Each wheel of our small robot sits on its gearmotor's shaft by way of this part. Measure from the gearbox's front face.

The shaft is 4 mm, 3.5 mm over its flat, and ends at 12 mm; the flat starts at 4 mm. Two M3 screw heads, 5.6 mm across and 17 mm apart about the shaft, stand up to 4.4 mm from the face, and this part turns between them. The wheel's hub has a 12 mm hexagon socket, 5 mm deep, whose floor must sit at 22 mm. An M3 screw through the hub reaches 6.5 mm past that floor toward the motor.

Torque peaks at 0.49 N m either way. The tyre brings 12 N, at times 18 N, at 23.5 mm, and up to 10 N sideways at its 36 mm radius. The joint must come apart with a hex key. 30,000 a year.

Brass C360 cuts fast and taps cleanly, and bar with 12 mm flats already has the hexagon, so the part is turned from it with no milling.

It is 18 mm long, from 4 to 22 mm off the gearbox. The hexagon stays on the last 5.5 mm; with the socket 5 mm deep, the hub seats on the end face and not on the shoulder. The rest is turned to 11 mm. The motor's screw heads come within 5.7 mm of the axis, so the hexagon's corners would strike them, while an 11 mm neck passes.

The bore is 4.02 mm and 8.2 mm deep for the 8 mm of shaft. An M3 set screw, 4 mm from the end, bears on the flat. The wall there is 3.5 mm, about seven threads. A second M3 thread runs in from the hexagon's end for the wheel's screw.

The part in build123d (millimetres):

```python
"""Coupling. Z = 0 is its motor end, 4 mm from the gearbox's front face; Z runs toward the wheel."""

from build123d import *

UP = (Align.CENTER, Align.CENTER, Align.MIN)
EDGE = 0.3  # chamfers and lead-ins of turned pieces
SHAFT_D = 4
COUPLING_L, COUPLING_D, COUPLING_BORE, COUPLING_BORE_L = 18, 11, SHAFT_D + 0.02, 8.2
HEX_AF, HEX_L, HEX_CHAMFER = 12, 5.5, 1.2
SET_SCREW_AT = 4

bore, neck, corner = COUPLING_BORE / 2, COUPLING_L - HEX_L, HEX_AF / 2 + 1
outside = [(COUPLING_D / 2 - EDGE, 0), (COUPLING_D / 2, EDGE), (COUPLING_D / 2, neck), (corner, neck), (corner, COUPLING_L - HEX_CHAMFER), (corner - HEX_CHAMFER, COUPLING_L)]
inside = [(1.5, COUPLING_L), (1.5, COUPLING_BORE_L + 0.3), (bore, COUPLING_BORE_L), (bore, EDGE), (bore + EDGE, 0)]  # M3 for the wheel screw
with BuildPart() as coupling:
    with BuildSketch(Plane.XZ):
        Polygon(*outside, *inside, align=None)
    revolve(axis=Axis.Z)
    with BuildSketch():
        RegularPolygon(HEX_AF / 2, 6, major_radius=False)
    extrude(amount=COUPLING_L, mode=Mode.INTERSECT)
    with Locations(Location((0, 0, SET_SCREW_AT), (-90, 0, 0))):
        Cylinder(1.5, COUPLING_D, align=UP, mode=Mode.SUBTRACT)  # M3 for the set screw

result = coupling.part
```
